Grippers bolt to the last turning axis of a palletizing robot. This flange joins the axis's reducer to any tool with a standard interface.

- Tool side, the datum face: ISO 9409-1-80-6-M8, so six M8 threads on an 80 mm circle from 30 degrees, an 8 mm pin hole at 0 degrees and a 50 mm centring bore 6 mm deep.
- Reducer side: a 94 mm output disc whose face is 19 mm above the datum. It has eight M6 threads on an 80 mm circle, 10 degrees either side of 60, 120, 240 and 300, and a hole for a 5 mm locating pin at 180 degrees.
- The reducer's fixed case starts 5 mm above the disc's face.
- A 5 mm setting pin passes at (-51.5, 0).
- Load: 95 kg, and 400 N m of peak torque.
- 150 a year.

Both screw patterns share one 80 mm circle, so the flange's main problem is fitting them between each other. The closest M8 and M6 are 20 degrees apart, 14 mm, which leaves over 4 mm between thread and counterbore.

Tools are changed often and the M8 threads wear, so the flange is C45 steel: turned, then drilled, tapped and blackened. The threads are 19 mm long.

It is 113 mm across, wide enough for the setting pin's hole. A 3 mm rim rises around the 94 mm disc and centres it, 2 mm short of the fixed case.

The M6 screws go in from the tool side. Their heads sink 8 mm, below the datum face, with 11 mm of steel under them. They are class 12.9, as class 8.8 would yield at about 13 kN. At about 15 kN each they hold 8 x 15 x 0.15 x 40 = 720 N m by friction.

The model, in FreeCAD:

```python
"""Tool flange."""

import math
import FreeCAD as App
import Part
from FreeCAD import Vector

TOOL_DOWN = 128
CLEAR = {3: 3.4, 4: 4.5, 5: 5.5, 6: 6.6, 8: 9, 10: 11, 12: 13.5, 16: 17.5}
SINK = {5: 9.5, 6: 11, 8: 14, 10: 17.5, 12: 20}  # counterbores
LEAD_IN = 0.8
TIGHT = 0.02
TOOL = dict(carrier=-109, carrier_d=94, carrier_pcd=80,
            carrier_screws=[q + a for q in (60, 120, 240, 300) for a in (-10, 10)], carrier_screw=6, dowel=5, dowels=(180, 90))
TOOL_ZERO_AT, TOOL_ZERO_D = (-51.5, 0), 5
FLANGE_D, FLANGE_T, FLANGE_PCD, FLANGE_BORE, FLANGE_PIN_D = 113, 22, 80, 50, 8  # ISO 9409-1-80-6-M8
FLANGE_TAPS = [30 + 60 * k for k in range(6)]


def sin(a):
    return math.sin(math.radians(a))


def cos(a):
    return math.cos(math.radians(a))


def circle_of(pcd, angles):
    """Places on a screw circle."""
    return [(pcd / 2 * cos(a), pcd / 2 * sin(a)) for a in angles]


def rod(d, start, end, at=(0, 0)):
    return Part.makeCylinder(d / 2, end - start, Vector(*at, start))


def holes(d, places, start, end):
    return [rod(d, start, end, at) for at in places]


def sunk(size, places, depth, through):
    """Clearance holes with counterbores."""
    return [rod(SINK[size], -1, depth, at).fuse(rod(CLEAR[size], depth, through + 1, at)) for at in places]


def carrier_dowel(joint):
    return circle_of(joint["carrier_pcd"], joint["dowels"][:1])


def turned(outside, inside):
    points = [Vector(r, 0, z) for r, z in [*outside, *inside[::-1]]]
    face = Part.Face(Part.makePolygon(points + points[:1]))
    return face.revolve(Vector(0, 0, 0), Vector(0, 0, 1), 360)


def flange_of(d, start, end):
    return [(d / 2 - LEAD_IN, start), (d / 2, start + LEAD_IN), (d / 2, end)]


def bored(d, start, end):
    return [(d / 2 + LEAD_IN, start), (d / 2, start + LEAD_IN), (d / 2, end - LEAD_IN), (d / 2 + LEAD_IN, end)]


FLANGE_REGISTER = TOOL["carrier"] + TOOL_DOWN
FLANGE_SINK = 8
TOOL_FLANGE = [*flange_of(FLANGE_D, 0, FLANGE_T - LEAD_IN), (FLANGE_D / 2 - LEAD_IN, FLANGE_T)]
TOOL_FLANGE_BORE = [*bored(FLANGE_BORE, 0, 6)[:2], (FLANGE_BORE / 2, 6), (20, 6), (20, FLANGE_REGISTER), (TOOL["carrier_d"] / 2, FLANGE_REGISTER), *bored(TOOL["carrier_d"], 0, FLANGE_T)[2:]]

flange = turned(TOOL_FLANGE, TOOL_FLANGE_BORE)
flange = flange.cut(holes(8, circle_of(FLANGE_PCD, FLANGE_TAPS), 0, FLANGE_T))
flange = flange.cut(sunk(TOOL["carrier_screw"], circle_of(TOOL["carrier_pcd"], TOOL["carrier_screws"]), FLANGE_SINK, FLANGE_REGISTER))
flange = flange.cut(holes(FLANGE_PIN_D, [(FLANGE_PCD / 2, 0)], 0, FLANGE_T))
flange = flange.cut(holes(TOOL["dowel"] - TIGHT, carrier_dowel(TOOL), 0, FLANGE_T))
flange = flange.cut(rod(TOOL_ZERO_D, 0, FLANGE_T, TOOL_ZERO_AT))

result = flange
Part.show(result)
```
